The rear left post (seen from behind) of a clean-room wafer dryer's welded frame reaches from foot level to the cabinet's top sheet, 1,820.5 mm higher; five rails of 25.4 mm square tube meet its front face and two cross bars and two drain-box tabs its inner face, and on an uneven floor it may carry half of the 200 kg machine, 1 kN. Measured up from its foot, M6 knobs hold the rear panels at 27, 484, 1,038 and 1,784 mm, and M5 screws hold two gas panels on the inner face at 672, 822, 1,225.6 and 1,375.6 mm. The polypropylene side hangs on the outer face at 310, 895 and 1,480 mm, by M5 screws put in from inside the cabinet through bushes (neck 7 mm, flange 15.9 mm) that must slide 3 mm each way along the post; 150 posts are needed a year.

I saw the post from 25.4 mm square 304 tube with a 2.1 mm wall, as wide as the rails, so that the faces meet flush for welding. The front face stays undrilled for the rails.

A 2.1 mm wall would hold only two turns of M6. The knobs and gas panels therefore get rivet nuts, in 9 mm holes in the rear wall and 7 mm holes in the inner wall.

Each side screw needs two holes in line. The outer wall has 13 mm, which leaves the 7 mm neck 3 mm each way. The inner wall has 17 mm, so that the 15.9 mm flange passes through and bears on the inside of the outer wall. The plastic can then grow without bending the post.

This pair of holes is the weakest section: 188 − 2.1 × (13 + 17) = 125 mm². At 1 kN that is 8 MPa, so strength doesn't decide the wall.

The part in FreeCAD (millimetres):

```python
"""Left rear upright."""

import math

import FreeCAD as App
import Part
from FreeCAD import Vector

HEIGHT = 1940
LEG = 110
TILT = 8
COS = math.cos(math.radians(TILT))
SHELL_T = 9.5
FRAME_H = HEIGHT - SHELL_T - LEG
PITCH = 559  # from chamber to chamber, along the front
RISE = PITCH * COS
KNOB_Z = (137, 594, 1148, 1894)
TUBE, TUBE_WALL, TUBE_R = 25.4, 2.1, 3.2
SHELL_SCREW_Z = (420, 1005, 1590)
FLOAT_HOLE = 13
HEAD_HOLE = 17
RIVET_NUT = {5: 7, 6: 9}  # thread: hole
GAS_Z = 852
GAS_FIX_Z = (-70, 80)
GAS_NUT_Z = [GAS_Z + k * RISE + z for k in (0, 1) for z in GAS_FIX_Z]


def bore(d, start, way, depth):
    return Part.makeCylinder(d / 2, depth, Vector(*start), Vector(*way))


def rounded_bar(width, length, r):
    bar = Part.makeBox(width, width, length, Vector(-width / 2, -width / 2, 0))
    corners = [e for e in bar.Edges if e.BoundBox.ZLength > length / 2]
    return bar.makeFillet(r, corners)


def square_tube(length, width=TUBE):
    """Frame tube along z."""
    outside = rounded_bar(width, length, TUBE_R)
    inside = rounded_bar(width - 2 * TUBE_WALL, length, TUBE_R - TUBE_WALL)
    return outside.cut(inside)


def shell_screw_seat(z, left):
    """The bush's flange passes the inner wall and slides on the outer one."""
    inward = 1 if left else -1
    return [
        bore(FLOAT_HOLE, (0, 0, z), (-inward, 0, 0), TUBE),
        bore(HEAD_HOLE, (0, 0, z), (inward, 0, 0), TUBE),
    ]


left = True

holes = []
for z in KNOB_Z:
    holes.append(bore(RIVET_NUT[6], (0, 0, z - LEG), (0, -1, 0), TUBE))
for z in SHELL_SCREW_Z:
    holes += shell_screw_seat(z - LEG, left)
if left:  # it carries the gas panels
    for z in GAS_NUT_Z:
        holes.append(bore(RIVET_NUT[5], (0, 0, z - LEG), (1, 0, 0), TUBE))

result = square_tube(FRAME_H).cut(holes)
Part.show(result)
```
